- Sits between a fixed head and a turning hose spigot on a pool cleaner. It carries the thrust, guides the spigot and limits leakage; no grease, only pool water.
- Datum: the head's top face, 52 mm outside diameter. Its bore is 46.6 mm at the top, narrows slightly and is free for at least 8 mm down.
- The spigot has a PP flange 50 mm across, whose underside must run 3 mm above the datum, and a 35 mm journal that passes through.
- Suction of up to 0.4 bar pulls the flange down on this part.
- The hose must turn it easily, without end: friction below about 0.2 N m.
- Quantity: 50,000 a year.

Acetal slides on PP with only water between them and holds its size when wet, so this is a small acetal moulding.

Friction decides the running face. If the flange rubbed over its full width, the thrust would act at a larger radius and leak suction less predictably. So only a narrow land from 36.2 to 39 mm stands up by 0.5 mm. The thrust is at most 0.04 × π/4 × 39² = 48 N. With a friction of 0.15 at 18.8 mm radius that makes about 0.14 N m, and the pressure on the land is only 0.3 MPa.

The 35.4 mm hole leaves 0.2 mm round the journal: enough to run free, little enough to limit the leak. A 3 mm skirt drops into the head's bore with 0.15 mm of play and centres the part. The mould parts below the flange, which keeps the parting line off the land.

The model, in CadQuery:

```python
"""Swivel bearing. Thrust washer, and bearing for the spigot's journal; its skirt centres it in the head."""

import cadquery as cq

wall = 3
head_top_d = 52
washer_t = 3
thrust_d, thrust_relief = 39, 0.5  # the spigot's flange runs on a narrow land only
journal_d = 35
journal_play = 0.4

hole, skirt = (journal_d + journal_play) / 2, head_top_d / 2 - wall + 0.1
washer = (
    cq.Workplane("XZ")
    .polyline([
        (hole, 0), (skirt - 2, 0), (skirt - 1.9, -3), (skirt - 0.5, -3), (skirt, -2), (skirt + 0.05, 0), (head_top_d / 2, 0),
        (head_top_d / 2 - 0.1, washer_t - thrust_relief), (thrust_d / 2 + 0.5, washer_t - thrust_relief), (thrust_d / 2, washer_t),
        (hole + 0.4, washer_t), (hole, washer_t - 0.4),
    ])
    .close()
    .revolve(360, (0, 0, 0), (0, 1, 0))
)

result = washer
```
